Inside a hand grinder's steel hopper, this part guides beans into the burrs and holds the crankshaft's two bushes and the fixed ring burr. Heights run from the hopper's floor: the hopper's bore is 47.8 mm up to 12 mm, then flares to 49.7 mm at 26, 52.1 at 40 and 53.4 at 45, and the part enters through a 54.8 mm neck; the ring burr, 30 mm across and 18 high with four 3 mm lugs out to 34 mm and 5 mm up, sits at 0, four ST2.9 screws enter from below on a 40 mm circle in line with the lugs, through 8 mm wide tongues that reach in under the lugs to 31 mm across from a floor otherwise open inside 43.5 mm, and the bushes, 9.6 mm across with 13 mm flanges, seat at 27.7 (from below) and 73.7. The upper bush takes 35 N sideways and the lower 15 N the other way, a jam puts 4 N·m on the lugs, crumbs must not pass the wall although the fit scatters by 0.4 mm on diameter, and 40,000 are needed a year from a maker whose moulds only open in a straight line.

One PP moulding can do all of this, and PP also gives enough for a seal. A rim at 40 mm, 0.05 mm a side oversize, centres the part. Above it rises a lip 0.7 mm thick, moulded 0.3 mm a side too large. That is 0.6 mm on the diameter, so 0.2 mm remains at the loose end of the scatter, and the strain is only 1.1%. The lip still passes the neck with 0.4 mm a side.

PP is soft, so four ribs brace the 13 mm hub up to 70 mm and carry its side load out to the rim. They arch over the burrs to leave the beans room.

The ring presses into a 29.9 mm pocket, with its lugs in slots. In a jam each lug bears 4000 / 16 / 4 = 62 N, about 6 MPa. The screw bosses stand in line with the slots, and between them the underside is cored to keep the walls between 1.5 and 2.5 mm; the thickest of these is the outer wall just under the funnel. The bosses are thicker: above the slots they are solid for about 4 mm between pocket and screw hole. The hub is cored from both ends, so the mould needs no slides.

The part in FreeCAD (millimetres):

```python
"""Frame."""

import FreeCAD as App
import Part
from FreeCAD import Vector
from math import cos, radians, sqrt, tan

sheet = 0.4
ridge = 0.15
wall = sheet + ridge
cup_r = 25
cup_h = 78
lid_r, lid_h, lid_corner = 28.5, 13, 2
dish_r = 200
lip_h = 1.5
flank_h, flank_turn = 50, 0.7  # the flare turns from hollow to full at this share of its height
spigot_h = 12
shell_gap = 0.15
lid_shoulder = 0.3
spigot_r = cup_r - wall - shell_gap
ring_d = 30
ring_h = 18
lug_r, lug_w, lug_h = 17, 3, 5  # the ring is fixed: pressed into the frame, with its lugs in slots that the floor's tongues close
cone_h = 16
pitch = 0.8
clicks = 8
bump_h = 0.2
clicks_finer = 10.5
drop = clicks_finer * pitch / clicks + bump_h  # the cone hangs so far under its fine stop
spring_l = 11
press = 0.1
key_play = 0.2
hub_d = 13
bush_flange = 1.5
bush_proud = 0.9
bush_d = 9.5
hub_waist = 8.7
land = 3
washer_t = 0.5
draft, root_r, frame_wall, frame_gap = 0.6, 0.6, 1.6, 0.2
sleeve_lift, funnel_h, sleeve_h, rim_wall = 1.5, 26, 40, 1.3  # the sleeve's rim centres the frame in the hopper's flare
seal_t, seal_h, seal_grip = 0.7, 5, 0.3  # a thin lip on the rim seals; it is drawn as moulded, and the flare springs it in by seal_grip a side
seal_tip = 1  # the lip runs on upright past its crest, so the mould's parting line stands clear of the steel
ribs, rib_t, rib_top_r, rib_top, arch_r, arch_h = 4, 1.6, 10, 70, 14.5, 25  # they brace the hub to its top, and arch over the burrs
screws, screw_circle, boss_w, pilot_d, pilot_depth = 4, 20, 5.6, 2.35, 20
hopper_z = cup_h - spigot_h
frame_z = hopper_z + sheet
lid_z = cup_h + flank_h
cone_z = frame_z - drop
spring_z = cone_z + cone_h
hub_z = spring_z + spring_l + washer_t + bush_flange
dish_centre = lid_h + sqrt(dish_r**2 - (lid_r - lid_corner) ** 2)
collar_z = lid_z + dish_centre - dish_r + lip_h + bush_proud
hub_low, hub_high = hub_z - frame_z, collar_z - bush_flange - frame_z
screw_angle = 180 / screws  # screws, tongues and lugs lie between the ribs
MITRE = tan(radians(45 / 2))  # of a sheet's inner corner at a step
lean = tan(radians(draft))
hub_foot_r = hub_d / 2 + lean * (hub_high - hub_low)
throat_r = (ring_d - press) / 2 - lean * ring_h
axis = Vector(0, 0, 1)

# The hopper's flare, from the cup's shoulder to the lid's: its hollow arc starts upright
mitre = MITRE * (wall - ridge)
low = Vector(cup_r - wall, 0, spigot_h + wall + mitre)
high = Vector(lid_r - wall, 0, spigot_h + flank_h - lid_shoulder - mitre)
hollow = (high - low) * flank_turn
hollow_r = hollow.dot(hollow) / (2 * hollow.x)


def on_flare(z, inset):
    """The point so far inside the hopper's flare, at this height over its floor."""
    turn = (z + sheet - spigot_h - wall) / hollow_r
    return Vector(low.x + hollow_r * (1 - cos(turn)) - inset, 0, z)


def revolved(wire):
    """The solid that a closed outline sweeps around the axis."""
    return Part.Face(wire).revolve(Vector(), axis, 360)


def outline(points):
    """The closed polygon through these points."""
    return Part.makePolygon([*points, points[0]])


def around(shape, count, start):
    """Copies of the shape, evenly spaced around the axis."""
    return Part.makeCompound([shape.rotated(Vector(), axis, start + i * 360 / count) for i in range(count)])


def drafted(length, width, height):
    """A block centred on its foot, narrowing upwards by the draft."""
    inset = lean * height
    block = Part.makeWedge(
        -length / 2, 0, -width / 2, inset - width / 2, inset - length / 2,
        length / 2, height, width / 2, width / 2 - inset, length / 2 - inset,
    )
    return block.rotated(Vector(), Vector(1, 0, 0), 90)


seat, pocket = spigot_r - sheet - frame_gap, throat_r + lean * ring_h
rim, brim, heel = on_flare(sleeve_h, -press / 2), on_flare(funnel_h, frame_gap + rim_wall), on_flare(sleeve_h - 1.5, rim_wall)
crest = on_flare(sleeve_h + seal_h, -seal_grip)
tip, inward = crest + Vector(lean * seal_tip, 0, seal_tip), Vector(-seal_t, 0, 0)
slope = (funnel_h - ring_h) / (brim.x - throat_r)

# sleeve with its sealing lip, funnel and burr pocket
shoulder = Vector(seat, 0, spigot_h)
flare = Part.Arc(shoulder, on_flare(funnel_h, frame_gap), rim).toShape()
inside = Part.makePolygon(
    [rim, crest, tip, tip + inward, crest + inward, rim + inward, heel, brim,
     Vector(throat_r, 0, ring_h), Vector(pocket, 0, 0), Vector(seat - lean * spigot_h, 0, 0), shoulder]
)
frame = revolved(Part.Wire([flare, *inside.Edges]))

# cored groove under the funnel, less the screw bosses
inner, outer, taper = pocket + frame_wall, seat - frame_wall, lean * funnel_h
roof = [Vector(r, 0, ring_h + slope * (r - throat_r) - frame_wall * sqrt(1 + slope**2)) for r in (outer - taper, inner + taper)]
groove = revolved(outline(
    [Vector(inner, 0, 0), Vector(cup_r, 0, 0), Vector(cup_r, 0, sleeve_lift), Vector(outer, 0, sleeve_lift), *roof]
))
roof_edges = [e for e in groove.Edges if isinstance(e.Curve, Part.Circle) and e.CenterOfMass.z > ring_h / 2]
groove = groove.makeFillet(root_r, roof_edges)
groove = groove.rotated(Vector(), axis, screw_angle)  # its seam lies in a boss

# each boss widens upwards; its inner end is buried in the pocket's wall
boss_start, boss_end = screw_circle - 1.5 * boss_w, screw_circle + boss_w / 2
corner_x, corner_y = boss_end - root_r, boss_w / 2 - root_r
bar = Part.Face(outline([
    Vector(boss_start, -boss_w / 2, 0),
    Vector(boss_start, boss_w / 2, 0),
    Vector(boss_start, boss_w / 2 + taper, funnel_h),
    Vector(boss_start, -boss_w / 2 - taper, funnel_h),
])).extrude(Vector(corner_x - boss_start, 0, 0))
nose = Part.Face(outline([
    Vector(corner_x, -corner_y, 0),
    Vector(boss_end, -corner_y, 0),
    Vector(boss_end + taper, -corner_y, funnel_h),
    Vector(corner_x, -corner_y, funnel_h),
])).extrude(Vector(0, 2 * corner_y, 0))
corner = Part.makeCone(root_r, root_r + taper, funnel_h, Vector(corner_x, corner_y, 0), axis, 90)
boss = bar.multiFuse([nose, corner, corner.mirror(Vector(), Vector(0, 1, 0))]).removeSplitter()
bosses = around(boss, screws, screw_angle)
frame = frame.cut(groove.cut(bosses))

pilot = Part.makeCone(pilot_d / 2, pilot_d / 2 - lean * pilot_depth, pilot_depth, Vector(screw_circle, 0, 0))
frame = frame.cut(around(pilot, screws, screw_angle))

# slots for the ring's lugs
slot_w = lug_w + key_play + 2 * lean * lug_h
slot = drafted(slot_w, slot_w, lug_h).translated(Vector(lug_r - lug_w / 2, 0, 0))
frame = frame.cut(around(slot, screws, screw_angle))

# ribs, rooted in funnel, sleeve and hub
root = hub_d / 2 - root_r
spread = 2 * lean * rib_top
rib_slab = drafted(lid_r - bush_d / 2 + spread, rib_t + spread, rib_top).translated(Vector((lid_r + bush_d / 2) / 2, 0, 0))
rib_slabs = around(rib_slab, ribs, 0)
web = revolved(outline(
    [Vector(throat_r, 0, ring_h), Vector(throat_r + 1, 0, ring_h), brim + Vector(root_r, 0, 0), heel + Vector(root_r, 0, 0),
     rim + inward, Vector(rib_top_r, 0, rib_top), Vector(root, 0, rib_top), Vector(root, 0, hub_low),
     Vector(hub_foot_r, 0, hub_low), Vector(arch_r, 0, arch_h)]
))
web = web.rotated(Vector(), axis, screw_angle)  # its seam lies between the ribs
frame = frame.fuse(web.common(rib_slabs))

# hub, with a bush seat at each end
hub = revolved(outline(
    [Vector(hub_foot_r, 0, hub_low), Vector(hub_d / 2, 0, hub_high), Vector(bush_d / 2, 0, hub_high),
     Vector(bush_d / 2, 0, hub_high - land), Vector(hub_waist / 2, 0, (hub_low + hub_high) / 2),
     Vector(bush_d / 2, 0, hub_low + land), Vector(bush_d / 2, 0, hub_low)]
))
frame = frame.fuse(hub).removeSplitter()

result = frame
Part.show(result)
```
